A football robot kicks with the front of its foot. This piece is what hits the ball.

- Ball: 82 mm across, 25 g. The foot plate's top is 3 mm above the floor.
- It stands on the foot plate, which is 63 mm wide. Two M2 countersunk screws come up through the plate, 26 mm to each side of the middle and 11 mm behind the toe edge.
- A 1 mm rubber face is glued on in front and must end at the toe edge.
- The ankle bracket's front face is 24 mm behind the toe edge.
- A blocked kick pushes back with up to 22 N, at worst at the top edge.
- It should be light, as it swings at the end of the leg.
- Ten a year, the same for left and right.

A stock 20 mm square tube gives a flat kicking face and a flat base with only a saw cut at each end. In 6063-T6 with 1.5 mm walls, 63 mm long, it weighs 19 g. A solid bar of that size would weigh 68 g.

The tube covers the full width of the foot. Its back stays 3 mm clear of the ankle bracket.

Only the bottom wall is drilled, with two 2.2 mm holes. They lie 5.5 mm from the open ends, so a nut can be held inside by hand or tweezers, and the kicking face stays whole.

A 22 N push at the top edge tips the tube over its rear edge. The screws sit 10 mm from that edge, so each pulls 22 × 20 / 10 / 2 = 22 N, little for an M2 screw. The tube is symmetrical and fits either foot.

The model, in CadQuery:

```python
"""Toe tube."""

import cadquery as cq

CLEAR2 = 2.2
SOLE_Y = (-26, 37)
TOE = 20
TOE_WALL = 1.5
TOE_LONG = SOLE_Y[1] - SOLE_Y[0]
TOE_SCREWS = (-26, 26)


def discs(points, d):
    return cq.Workplane("XY").pushPoints(points).circle(d / 2)


tube = (
    cq.Workplane("XZ")
    .rect(TOE, TOE)
    .rect(TOE - 2 * TOE_WALL, TOE - 2 * TOE_WALL)
    .extrude(TOE_LONG / 2, both=True)
    .cut(discs([(0, y) for y in TOE_SCREWS], CLEAR2).extrude(-TOE))
)

result = tube
```
